In the toggle of an air-driven press, links work in pairs between two 30 mm pins that are 80 mm apart. One link takes half the press force, 30 kN in compression and 37.5 kN at a stall, while it swings about 20 degrees a stroke; a jammed tool can make it pull with 30 kN. Bronze bushes, 38 mm outside, sold in several lengths and rated at 100 MPa, press into both ends, a 10 mm pin midway ties the pair together, and the narrowest place leaves 15.7 mm of width for each link; eighty are needed a year.

Bush pressure decides the thickness. At 15 mm the bush sees 30,000 / (30 x 15) = 67 MPa, and 83 MPa at a stall, both under 100. The narrowest place then still leaves 0.7 mm of side room.

The outline is a plain slot shape, 130 x 50 mm, which a laser cuts from 42CrMo4 plate. In compression the middle carries the load past the tie-pin hole: 30,000 / ((50 − 10) x 15) = 50 MPa.

The 6 mm walls round the bushes work only when the link pulls. A jam then puts 30,000 / (2 x 6 x 15) = 167 MPa on them, on top of the stress from the pressed-in bush. This is why the link is of alloy steel.

Both bush seats and the tie-pin hole are made in one set-up. If two links of a pair differed in length, the longer would take more than its half.

CAD program (CadQuery, mm):

```python
"""Toggle link."""

import cadquery as cq

PIN_FIT = 0.02
LINK_L = 80
LINK_W = 50
LINK_T = 15
TIE_D = 10
BUSH_D = 38
LEAD_IN = 0.5

link = (
    cq.Workplane("XY")
    .slot2D(LINK_L + LINK_W, LINK_W)
    .extrude(LINK_T / 2, both=True)
)

# bushes
link = (
    link.faces(">Z")
    .workplane(origin=(0, 0, 0))
    .rarray(LINK_L, 1, 2, 1)
    .cskHole(BUSH_D, BUSH_D + 2 * LEAD_IN, 90)
)

# tie pin
tie_hole_d = TIE_D - PIN_FIT
link = (
    link.faces(">Z")
    .workplane(origin=(0, 0, 0))
    .cskHole(tie_hole_d, tie_hole_d + 2 * LEAD_IN, 90)
)

result = link
```
